An operator turns this ring by hand to set the torque of a screwdriver spindle: it runs nine turns on an M16 × 1 thread and pushes a washer, 23.8 mm outside and 16.2 mm inside, back against a spring of up to 140 N. Taking the washer's front face at the lowest setting as datum, a wire ring of 17.6 mm outside must stop it 7 mm ahead, and scales are read at its two edges, 12 mm ahead and 13 mm behind, the rear one on a 23.9 mm neck. It must pass a 27 mm hole in the machine's plate and hold a 2 mm ball with a 1.9 mm spring, 4.6 mm long when fitted, that clicks into the washer 10 mm from the axis; yearly need 1,200.

Fingers have to turn it against the full spring. With a friction of 0.12 in the thread and on the washer, that takes 140 N × (1.2 + 1.2 mm) = 0.34 N m, or 26 N at the rim. So I use most of the hole, 26 mm, and knurl the outside in ten rows.

The two scales fix the length at 25 mm. The thread fills the 7 mm between stop ring and washer. Ahead of it an 18 mm recess, 5 mm deep, takes the wire ring, and its floor is the stop. Behind the thread a 24 mm bore goes over washer and neck. The wall there is 1 mm, or 0.8 mm under the knurl's grooves.

The ball and its spring sit in a blind hole of 2.1 mm, 6 mm deep, in the shoulder that bears on the washer.

The stresses are small, so free-cutting steel 11SMnPb30 does. It is turned from bar and phosphated.

The part in CadQuery (millimetres):

```python
"""Torque ring. z = 0 is its front edge, 12 mm ahead of the washer's front face, and z runs back towards the washer.

Ten plain grooves stand for the rows of the knurl; its teeth, which give the fingers their hold, aren't drawn and must be rolled on.
"""

import math
import cadquery as cq

CHAMFER = 0.3
FRONT_CHAMFER, PILOT_CHAMFER = 1.2, 0.2
PILOT_D = 24
RING_D, RING_L, RING_NUT = 26, 25, 12
NOSE_THREAD = 16
ROWS, ROW_START, ROW_PITCH, ROW_W, ROW_DEPTH = 10, 2.9, 2.2, 0.5, 0.2
STOP_RECESS_D, STOP_RECESS = 18, 5
PIN_R = 10
DETENT_ANGLE = 15
DETENT_HOLE = 2.1
DETENT_DEPTH = 6


def polar(radius, angle):
    return radius * math.cos(math.radians(angle)), radius * math.sin(math.radians(angle))


ring_r, recess_r, thread_r, pilot_r = RING_D / 2, STOP_RECESS_D / 2, NOSE_THREAD / 2, PILOT_D / 2

outside = [(ring_r - FRONT_CHAMFER, 0), (ring_r, FRONT_CHAMFER)]
for z in (ROW_START + k * ROW_PITCH for k in range(ROWS)):
    outside += [(ring_r, z), (ring_r - ROW_DEPTH, z), (ring_r - ROW_DEPTH, z + ROW_W), (ring_r, z + ROW_W)]
outside += [(ring_r, RING_L - CHAMFER), (ring_r - CHAMFER, RING_L)]

bore = [
    (recess_r + CHAMFER, 0),
    (recess_r, CHAMFER),
    (recess_r, STOP_RECESS),
    (thread_r + CHAMFER, STOP_RECESS),
    (thread_r, STOP_RECESS + CHAMFER),
    (thread_r, RING_NUT - CHAMFER),
    (thread_r + CHAMFER, RING_NUT),
    (pilot_r, RING_NUT),
    (pilot_r, RING_L - PILOT_CHAMFER),
    (pilot_r + PILOT_CHAMFER, RING_L),
]

ring = cq.Workplane("XZ").polyline(outside + bore[::-1]).close().revolve(360, (0, 0, 0), (0, 1, 0))

detent = (
    cq.Workplane("XY", origin=(0, 0, RING_NUT))
    .moveTo(*polar(PIN_R, DETENT_ANGLE))
    .circle(DETENT_HOLE / 2)
    .extrude(-DETENT_DEPTH)
)

result = ring.cut(detent)
```
